- A robot's eye: it must look like a white ball with a dark pupil, carry its own eyelid drive, and roll on a stalk. Two a year.
- Datum: the ball's centre. The lid's hinge axis runs sideways through it.
- Lid: a shell of 19 mm inner radius, with flat inner sides 15.9 mm either side of the centre.
- Lid servo: 19 wide, 16 deep, 8 high. It spans -8 to 11 mm sideways and 4 mm ahead to 12 mm behind the centre. Its output leaves on the plus side, on the hinge axis. Its lead, three wires of 0.8 mm with a plug of 4 x 2.8 mm, leaves its back straight behind the centre.
- The lid's other side turns on a 2 mm pin, 8 mm long, held in this part.
- Stalk: a tube 8 mm outside and 6 inside, from behind, ending 13 mm behind the centre. The servo's lead runs through it.
- Lid torque: 0.08 N m at peak.

Most of this ball is the servo's room, so I start from the inside. A pocket 8.2 mm high and 16.2 deep opens on the output's side; the servo slides in from there and is glued. Its lead leaves the back, where the pocket alone has only 0.2 mm to spare for wires of 0.8 mm. So a groove 3 mm high and 2 mm deep runs along the pocket's back wall, from the open side to the hole for the wires. The plug goes through ahead of the servo, and the three wires follow side by side, 2.4 mm in all. The stalk is glued in only after the servo, as its end fills 1.1 mm of the groove's depth.

Sintered PA12 forms the pocket and the round outside in one piece, and is white as it comes. The ball is 37 mm across, 0.5 mm inside the lid. Flats 15.5 mm from the centre leave 0.4 mm at the lid's sides.

Opposite the output, a hole is reamed to 2 mm for the hinge pin. It is 6.5 mm deep and stops 1 mm short of the pocket.

Behind, a 12 mm boss gives the stalk 7 mm of glued length, about 2 mm more than the ball alone would. Where the groove runs into its socket, over a width of 3 mm, 5.9 mm is left. A 6 mm hole leads the wires on. The pupil is a recess of 8 mm diameter, 9 mm deep and black inside, and 5.4 mm of material stays behind it.

The part in build123d (millimetres):

```python
"""Eyeball."""

from build123d import *

X = Vector(1, 0, 0)
Y = Vector(0, 1, 0)
Z = Vector(0, 0, 1)
CUT = Mode.SUBTRACT
EYE_D = 37
LID_D = 41
EYE_FLAT = 15.5
STALK_D = 8
STALK_BORE = 6
STALK_START = 13


def frame(at, z=Z, x=None):
    return Location(Plane(at, x_dir=x, z_dir=z))


def block(x, y, z, mode=Mode.ADD):
    """A box between pairs of coordinates; a single number is a width about zero."""
    spans = [sorted(v) if isinstance(v, tuple) else (-v / 2, v / 2) for v in (x, y, z)]
    with Locations(tuple(a for a, b in spans)):
        Box(*(b - a for a, b in spans), align=Align.MIN, mode=mode)


def rods(spots, along, d, length, mode=Mode.ADD):
    with Locations(*[frame(at, along) for at in spots]):
        Cylinder(d / 2, length, align=(Align.CENTER, Align.CENTER, Align.MIN), mode=mode)


def holes(spots, along, d, depth, **more):
    return [dict(at=tuple(at), along=tuple(along), d=d, depth=depth, **more) for at in spots]


def drill(table):
    tools = []
    for hole in table:
        plane = Plane(hole["at"], z_dir=hole["along"])
        tools.append(Solid.make_cylinder(hole.get("ream", hole["d"]) / 2, hole["depth"], plane))
        if "tap" in hole:
            tools.append(Solid.make_cylinder(hole["tap"] / 2, hole["tap_depth"], plane))
        if "countersink" in hole:
            tools.append(Solid.make_cone(hole["countersink"] / 2, 0, hole["countersink"] / 2, plane))
        if "point" in hole:
            tools.append(Solid.make_cone(hole["d"] / 2, 0, 0.3 * hole["d"], plane.offset(hole["depth"])))
    add(tools, mode=CUT)


LID_SERVO = ((-8, 11), (-4, 12), 8)
EYEBALL_HOLES = holes([(-EYE_FLAT, 0, 0)], X, 1.9, 6.5, ream=2, countersink=2.6)

(x0, x1), (y0, y1), high = LID_SERVO
with BuildPart() as eye:
    Sphere(EYE_D / 2, rotation=(0, 90, 0))
    block(2 * EYE_FLAT, LID_D, LID_D, Mode.INTERSECT)
    rods([(0, STALK_START, 0)], Y, STALK_D + 4, 7)
    block((x0, EYE_D), (y0 - 0.1, y1 + 0.1), high + 0.2, CUT)
    rods([(0, STALK_START, 0)], Y, STALK_D + 0.1, 8, CUT)
    rods([(0, y1, 0)], Y, STALK_BORE, 2, CUT)
    block((0, EYE_D), (y1, y1 + 2.1), 3, CUT)  # the servo's lead slides in along this groove
    rods([(0, 9 - EYE_D / 2, 0)], -Y, 8, 10, CUT)  # pupil
    drill(EYEBALL_HOLES)

result = eye.part
```
